A load arm is built like an I-beam: an upright web 8 thick between two flanges 235 apart. A brace pulls and pushes on a lug welded to one face of the web, and the web alone is too thin for it. Design the stiffener; one goes at each end of the lug.

Measure from the lower flange's inner face. The lug sits at 95. Each stiffener takes 10 kN across the web at that height, in either direction, whenever the cart brakes or starts, and must lead it to both flanges. The flanges stand out 36 from the web, and nothing may project past them, as the folded arm lies close to the cart. Twelve per cart, 240 a year.

Between the flanges this is a short beam with its load off centre: 10 × 95 × 140/235 = 0.57 kNm. A bare 8 mm web can't take that, but together with a bar on edge it forms a T.

I saw flat bar, 35 × 10, to 235, so that it fits tightly between the flanges and can be welded to both and to the web. 35 is nearly all the depth there is and leaves 1 mm to the flanges' edges. Counting 100 mm of web with it, the modulus is about 4700 mm³ and the stress about 120 MPa, low enough for a load that reverses. The material is S355. Bar 8 thick would save 130 g and lose stiffness just where the lug ends. The welds between web and flanges, with legs of about 6, fill the corners where the bar sits, and would hold a square-ended one 6 off the web and 5 past the flanges' edges. So its two corners at the web are cut off 10 × 45°. That leaves 25 of each end to weld to its flange. The lower flange gets the larger share, 10 × 140/235 = 6 kN; with a weld of throat 4 on both sides of the bar, that is 30 MPa.

CAD program (CadQuery, mm):

```python
"""Brace rib. It lies along X about its middle, with the lower flange's inner face at x = 117.5 and the web at y = 17.5."""

import cadquery as cq

DECK_Z = 900
ARM_Z = 645
ARM_TOP = DECK_Z
ARM_FLANGE = 10
ARM_INSIDE = ARM_TOP - ARM_Z - 2 * ARM_FLANGE
BRACE_RIB = (ARM_INSIDE, 35, 10)
BRACE_RIB_CUT = 10  # off the corners at the web, to clear the welds between web and flanges


def make_brace_rib():
    return cq.Workplane("XY").box(*BRACE_RIB).edges("|Z and >Y").chamfer(BRACE_RIB_CUT)


result = make_brace_rib()
```
